- This is the visible face of a small jewellery drawer, set flush in its opening.
- Datum: mid-width on the surface that the drawer slides on, at the inner face of the front.
- Opening: 379 wide, 114 high. Its height grows and shrinks by 1.4% over the year, as wood does across the grain.
- Drawer sides: 113 high, outer faces at x = ±188.75. Each ends in three dovetails at z = 26, 56 and 86, 12 long, 13.8 wide at the tip and 10.4 at the root, 5 thick from the outer face. The roots have 2.2 rounds.
- Drawer bottom: a 6 mm sheet lying at z = 8, reaching x = ±181.25 and 4.5 into the front.
- Knob: central, on a 4.2 x 38 screw from inside that needs 19 in the knob.
- A block overhead, its underside at z = 105, stops the front when shut.
- Pull: up to 50 N. 900 a year.

It is seen, pulled and pushed, so it is solid maple, 376 x 112 x 19, with the grain across the drawer. That leaves gaps of 1.5 at the sides and 1 above and below, and keeps the lower edge off the sliding surface. Swelling of 1.6 would close the upper gap in a rigid opening, but this one grows with it.

The joints are half-blind: sockets 12 deep leave 7 of wood in front, so no joint shows. They widen toward the front, so a pull can't draw the sides out. A chamfer round each mouth clears the round roots of the tails.

The groove for the bottom is 6.4 high and 5 deep, and stops short of both ends so that it stays hidden. At 19 thick, the front leaves the 38 mm screw exactly 19 for the knob, through a 4.5 hole at mid-height. The show edges are eased to 1.5.

The model, in CadQuery:

```python
"""Small front."""

from math import radians, tan
import cadquery as cq

BOARD = 19  # thickness of the front, a single board 112 wide across the grain
PLY_GROOVE = 6.4  # takes the thickest sheet that is sold as 6
PLAY = 0.5
SIDE_PLAY = 0.75
LONG_PAN_CLEAR = 4.5
TAIL_D = 14
TAIL_SLOPE = 8
TAIL_L = 12
TAIL_ROOT_R = 2.2
EASE_R = 1.5
SMALL_WALL = 12
SMALL_FLOOR = 8
BAY_W = 379
BAY_H = 114
SMALL_GAP = 1.5
SMALL_GAP_Z = 1

# Heights count from the lower edge of the sides.
front_w = BAY_W - 2 * SMALL_GAP
front_h = BAY_H - 2 * SMALL_GAP_Z
front_z = SMALL_GAP_Z
width = BAY_W - 2 * SIDE_PLAY
tails = (26, 56, 86)
knobs = (0,)
groove = SMALL_WALL / 2 - 1
bottom_w = width - 2 * (SMALL_WALL - groove + PLAY)
tail_t = SMALL_WALL - TAIL_D / 2
middle = front_z + front_h / 2


def dovetails(places, run, length, slope):
    """Round-ended sockets along x, widening from y = 0 to their tips."""
    return (
        cq.Workplane("ZX", origin=(0, -length, 0))
        .pushPoints([(z, x) for x, z in places])
        .slot2D(run + TAIL_D, TAIL_D, 90)
        .extrude(length, taper=slope)
    )


def root_width(length, slope):
    return TAIL_D - 2 * length * tan(radians(slope))


def drawer_end(thickness):
    """A front, inner face at y = 0, with half-blind sockets and a stopped groove for the bottom."""
    end = cq.Workplane("XY", origin=(0, -thickness, front_z)).box(
        front_w, thickness, front_h, centered=(True, False, False)
    )
    bottom_groove = (
        cq.Workplane("XZ")
        .center(0, SMALL_FLOOR + PLY_GROOVE / 2)
        .slot2D(bottom_w + PLY_GROOVE, PLY_GROOVE)
        .extrude(groove)
    )
    sockets = [(s * width / 2, z) for s in (-1, 1) for z in tails]
    # a chamfer clears the tails' roots
    mouth = root_width(TAIL_L, TAIL_SLOPE) + 2 * TAIL_ROOT_R
    chamfers = (
        cq.Workplane("XZ")
        .pushPoints(sockets)
        .slot2D(2 * (tail_t - PLAY) + mouth, mouth)
        .extrude(TAIL_ROOT_R, taper=45)
    )
    return end.cut(bottom_groove).cut(dovetails(sockets, 2 * tail_t, TAIL_L, TAIL_SLOPE)).cut(chamfers)


front = drawer_end(BOARD).faces("<Y").edges().fillet(EASE_R)
knob_holes = (
    cq.Workplane("XZ")
    .pushPoints([(x, middle) for x in knobs])
    .circle(LONG_PAN_CLEAR / 2)
    .extrude(BOARD)
)

result = front.cut(knob_holes)
```
